At the end of our lift's lead screw, away from the motor, something has to hold the screw's tail and the ends of two guide rods. That's this part. One per stage, 300 a year.

Datum: the face toward the motor, the base plate's top and the centreline. The screw's axis is 20.5 mm up and ends in a 16 x 5 mm ball bearing that starts 2 mm behind the face. The bearing must be free to slide lengthwise, and its circlip goes on from behind. The 10 mm rods sit at ±13.5 mm, 9 mm up, and enter by 6 mm. The base has M4 threads 10 mm behind the face at ±14 mm, taking 7.5 mm of screw, and 4 mm dowels 4 mm behind it at ±5 mm, standing 5 mm out.

The rods press down with up to 220 N. If a limit switch fails, the carriage pushes on the face at rod height with about 1,600 N, which is what the motor's 0.9 N m give on a well-greased screw.

Screw and rods must stay parallel, so all three bores are cut from the same face of one milled block of 6061-T6, 15 x 41 x 31 mm.

The bearing's bore is 16.01 mm and goes right through. The bearing can slide as the screw warms, and the circlip is fitted from the open back. The rod sockets are blind and 6.2 mm deep, which leaves the rods 0.2 mm of room at this end. They also have to stop there, because the M4 screw holes begin 7.75 mm behind the face.

A runaway carriage tips the block with 1,600 N x 9 mm = 14.4 N m. Two M4 x 30 screws clamp against that, and the dowels help to take the push. The screws' heads sit in counterbores 8.5 mm deep, which sets the 7.5 mm of thread in the base. The dowel holes are eased by 0.02 mm, so the support lifts off with its pins left in the base.

The part in CadQuery (millimetres):

```python
"""Tail support."""

import math
import cadquery as cq

PLATE_T = 8
TAIL_T = 15
TAIL_W = 41
TAIL_H = 31
TAIL_SCREW_X, TAIL_SCREW_Y = 10, 14  # from the face toward the motor, and from the centreline
TAIL_SCREW_L, TAIL_DOWEL_X, TAIL_SOCKET = 30, 4, 6.2
ROD_D = 10
ROD_H = 9
LOWER_ROD_Y = 13.5
BASE_GRIP = 7.5
SUPPORT_DOWEL_Y = 5
DOWEL_D = 4
DOWEL_IN_BLOCK = 6
AXIS_Z = 28.5
FLOAT_OD = 16
SLIP = 0.02
LEAD_IN = 0.4
EDGE = 0.5
FLOAT_SEAT = FLOAT_OD + 0.01
CLEAR = {2: 2.4, 2.5: 2.9, 3: 3.4, 4: 4.5, 5: 5.5}
CBORE = {2.5: 5, 3: 6, 4: 7.5, 5: 9}
POINT = math.tan(math.radians(20))  # a 140 degree drill's tip, in radii
AXIS_H = AXIS_Z - PLATE_T
SIDES = (-1, 1)


def dowel_hole(d, depth, lead=0.3):
    """The room of a dowel hole up from z = 0, with a chamfer at the mouth, a narrower end and a drill's point."""
    r, end_r, end = d / 2, (DOWEL_D - 0.2) / 2, depth + 0.6
    return (
        cq.Workplane("XZ")
        .polyline([
            (0, 0),
            (r + lead, 0),
            (r, lead),
            (r, depth),
            (end_r, depth),
            (end_r, end),
            (0, end + end_r * POINT),
        ])
        .close()
        .revolve(360, (0, 0, 0), (0, 1, 0))
    )


support = (
    cq.Workplane("XY")
    .box(TAIL_T, TAIL_W, TAIL_H, centered=(False, True, False))
    .faces("<X or >X").edges().chamfer(EDGE)
    .copyWorkplane(cq.Workplane("YZ"))
    .pushPoints([(0, AXIS_H)])
    .circle(FLOAT_SEAT / 2)
    .cutBlind(TAIL_T)
    .copyWorkplane(cq.Workplane("YZ"))
    .pushPoints([(s * LOWER_ROD_Y, ROD_H) for s in SIDES])
    .circle((ROD_D + SLIP) / 2)
    .cutBlind(TAIL_SOCKET)
    .faces("<X or >X").edges("%CIRCLE").chamfer(LEAD_IN)
    .copyWorkplane(cq.Workplane("XY", origin=(0, 0, TAIL_H)))
    .pushPoints([(TAIL_SCREW_X, s * TAIL_SCREW_Y) for s in SIDES])
    .cboreHole(CLEAR[4], CBORE[4], TAIL_H - TAIL_SCREW_L + BASE_GRIP)
)
for s in SIDES:
    support = support.cut(
        dowel_hole(DOWEL_D + SLIP, DOWEL_IN_BLOCK).translate((TAIL_DOWEL_X, s * SUPPORT_DOWEL_Y, 0))
    )

result = support
```
